On a three-axis camera head the camera is carried from one side only. This part reaches from the upright arm at starboard to under the camera. Datum: its top face, under the head's centre; +x port, y backward.

- The arm is 15 x 32 mm, from x = -97 to -82, with a 3 mm bevel on its front port edge. The part must slide up and down it and lock by hand; a loose wedge, 12 mm long, and an M4 lever from the front are given.
- The camera's plate, centred at x = 32, is 54 mm wide with 60° flanks, and slides along y. A loose jaw with an M4 screw grips it at x = 62. A sprung M6 catch enters its other flank at z = 7.5.
- Below hangs a 0.35 kg transmitter on two M4 screws at x = -25 and 42.

The camera weighs up to 4.5 kg, at 2.5 g. 60 a year.

Collar, beam and fixed jaw are one milled piece, because a joint between them would sag and shake. The collar is 27 x 44 mm and 25 mm high, which gives the arm a long guide. The arm fits with 0.1 mm of play. The wedge bears on its bevel and presses it into the opposite corner, and small reliefs clear the arm's edges. A boss in front holds the lever's thread.

The beam is 36 mm wide and 13 mm high, hollowed from below to a 2.5 mm top and 2.5 mm sides. Beside the collar, camera and transmitter bend it with 12.4 N m. On 1,930 mm⁴ that gives about 60 MPa at the lower edges. A rib at x = -25 stiffens the free span against twisting and takes a transmitter screw.

The fixed jaw is 5 mm high with a 60° flank, and a post above it carries the catch. The transmitter's screw heads are sunk 4.5 mm, so the camera's plate slides over the port one.

The model, in OpenSCAD:

```openscad
// Platform. A collar that slides on the tilt arm, and a beam with the fixed jaw and the catch for the camera plate. z from the beam's top.

$fn = 96;
eps = 0.01;

PITCH = 0.7;  // M4, metric coarse
CLEAR = 4.5;  // M4
DOVETAIL_LAND = 1.5;
LATCH_D = 6;
LATCH_THREAD = 10;
LATCH_POST = 11;
WEDGE_STUD = 12;
FLANGE_Z = 5;
TILT_OUT = 102;
// from the middle of its 45 degree face
WEDGE_L = 12;
WEDGE_FACE = 2.5;
WEDGE_BACK = 6;
WEDGE_TOP = 4.5;
WEDGE_SCREW = 1;
WEDGE_HOLE = [4.1, 2.5];
WEDGE_ROOM = [-5.5, 9];
WEDGE_ROOM_R = 2.6;
WEDGE_PLAY = 0.4;
TILT_ARM_X = FLANGE_Z - TILT_OUT;
TILT_ARM_T = 15;
TILT_ARM_W = 32;
TILT_BEVEL = 3;
PLATFORM_T = 13;
PLATFORM_W = 36;
PLATFORM_END = 62;
COLLAR_X = TILT_ARM_X - 4;
COLLAR_L = 27;
COLLAR_W = 44;
COLLAR_H = 25;
COLLAR_SCREW_Z = 1;
COLLAR_PLAY = 0.1;
COLLAR_RELIEF_D = 4;
COLLAR_BOSS = [16, 29, 19];
CAMERA_X = 32;
RAIL_W = 54;
RAIL_FLANK = 30;
RAIL_GRIP = 5;
RAIL_JAW_SCREW_Z = -4;
RAIL_JAW_THREAD = 8.5;
RAIL_LATCH_AT = [CAMERA_X - 25, 0, 7.5];  // the end of its thread
SENDER_SCREW_X = [-25, 42];
SENDER_SINK_D = 8;
SENDER_SINK = 4.5;
SIDES = [1, -1];

COLLAR_WEDGE = [TILT_ARM_X + TILT_ARM_T - TILT_BEVEL / 2, (TILT_BEVEL - TILT_ARM_W) / 2, COLLAR_SCREW_Z];  // on the platform
WEDGE_TIP = [WEDGE_BACK - WEDGE_HOLE[1], WEDGE_SCREW, 0];  // where the screw bears, on the wedge

jaw = RAIL_LATCH_AT[0] - LATCH_THREAD;
collar_end = COLLAR_X + COLLAR_L;
collar_top = COLLAR_H - PLATFORM_T;
inner_r = 3.1;

// Half the camera plate's width at that height over its underside.
function rail_edge(height) = RAIL_W / 2 - (height - DOVETAIL_LAND) * tan(RAIL_FLANK);

// A rectangle with round corners, its low corner at the origin.
module rounded(size, r) {
    hull()
        for (x = [r, size[0] - r], y = [r, size[1] - r])
            translate([x, y]) circle(r);
}

// Fills an inner corner at the origin that opens towards +x and +y.
module inner_fillet(r) {
    difference() {
        translate([-1, -1]) square(r + 1);
        translate([r, r]) circle(r);
    }
}

module drilled(d, depth) {
    translate([0, 0, -depth]) cylinder(d = d, h = depth + eps);
}

// A blind thread, and the drill's run-out below it.
module tapped(d, depth) {
    drilled(d, depth);
    drilled(d - PITCH, depth + 2 * PITCH);
}

// Gives a pocket's sketch the round corners that a mill leaves.
module milled_corners(radius) {
    offset(r = radius) offset(delta = -radius) children();
}

module beam() {
    translate([COLLAR_X + 10, -PLATFORM_W / 2, -PLATFORM_T])
        linear_extrude(PLATFORM_T)
            rounded([PLATFORM_END - COLLAR_X - 10, PLATFORM_W], 1);
}

module collar() {
    translate([COLLAR_X, -COLLAR_W / 2, -PLATFORM_T])
        linear_extrude(COLLAR_H)
            rounded([COLLAR_L, COLLAR_W], 0.8);
    // holds the wedge and its lever
    translate([0, 0, collar_top - COLLAR_BOSS[2]])
        linear_extrude(COLLAR_BOSS[2]) {
            translate([collar_end - COLLAR_BOSS[0], -COLLAR_BOSS[1]])
                rounded([COLLAR_BOSS[0], COLLAR_BOSS[1]], 0.8);
            translate([collar_end - COLLAR_BOSS[0], -COLLAR_W / 2])
                rotate(180) inner_fillet(inner_r);
        }
    // between the collar and the beam
    translate([0, 0, -PLATFORM_T])
        linear_extrude(PLATFORM_T)
            for (j = SIDES)
                scale([1, j]) translate([collar_end, PLATFORM_W / 2]) inner_fillet(inner_r);
}

module fixed_jaw() {
    rotate([90, 0, 0])
        linear_extrude(PLATFORM_W, center = true)
            polygon([
                [jaw, 0],
                [CAMERA_X - rail_edge(0), 0],
                [CAMERA_X - rail_edge(RAIL_GRIP), RAIL_GRIP],
                [jaw, RAIL_GRIP]
            ]);
    translate([jaw, -LATCH_POST / 2, RAIL_GRIP])
        cube([LATCH_THREAD, LATCH_POST, collar_top - RAIL_GRIP]);
}

// the arm lies in the corner opposite the wedge
module arm_room() {
    translate([0, 0, -PLATFORM_T - eps])
        linear_extrude(COLLAR_H + 2 * eps) {
            translate([TILT_ARM_X, -TILT_ARM_W / 2 - COLLAR_PLAY])
                square([TILT_ARM_T + COLLAR_PLAY, TILT_ARM_W + COLLAR_PLAY]);
            for (i = SIDES, j = SIDES)
                translate([TILT_ARM_X + TILT_ARM_T / 2 + i * (TILT_ARM_T - 2) / 2, j * (TILT_ARM_W - 2) / 2])
                    circle(d = COLLAR_RELIEF_D);
        }
}

module wedge_room() {
    translate(COLLAR_WEDGE) rotate(-90) {
        translate([WEDGE_ROOM[0], -WEDGE_FACE - 0.5, -(WEDGE_L + WEDGE_PLAY) / 2])
            linear_extrude(COLLAR_H)
                rounded([WEDGE_ROOM[1] - WEDGE_ROOM[0], WEDGE_TOP + WEDGE_FACE + 0.5], WEDGE_ROOM_R);
        translate(WEDGE_TIP) rotate([0, 90, 0])
            cylinder(d = 4, h = WEDGE_STUD);  // M4
    }
}

module pockets() {
    translate([0, 0, -PLATFORM_T - eps])
        linear_extrude(PLATFORM_T - 2.5 + eps)
            milled_corners(3.2)
                difference() {
                    translate([collar_end + 1, -(PLATFORM_W - 5) / 2])
                        rounded([PLATFORM_END - collar_end - 4, PLATFORM_W - 5], 4);
                    // this rib stiffens the free span against twisting
                    translate([SENDER_SCREW_X[0], 0])
                        square([SENDER_SINK_D + 3, PLATFORM_W], center = true);
                    translate([SENDER_SCREW_X[1], 0])
                        circle(SENDER_SINK_D / 2 + 1.5);
                    translate([PLATFORM_END, 0])
                        square([2 * (PLATFORM_END - SENDER_SCREW_X[1]), 8], center = true);
                }
}

difference() {
    union() {
        beam();
        collar();
        fixed_jaw();
    }
    arm_room();
    wedge_room();
    pockets();
    for (x = SENDER_SCREW_X)
        translate([x, 0, 0]) {
            drilled(CLEAR, PLATFORM_T + eps);
            drilled(SENDER_SINK_D, SENDER_SINK);
        }
    translate([PLATFORM_END, 0, RAIL_JAW_SCREW_Z]) rotate([0, 90, 0])
        tapped(4, RAIL_JAW_THREAD);
    translate([jaw, RAIL_LATCH_AT[1], RAIL_LATCH_AT[2]]) rotate([0, -90, 0])
        drilled(LATCH_D, LATCH_THREAD + 1);  // M6
}
```
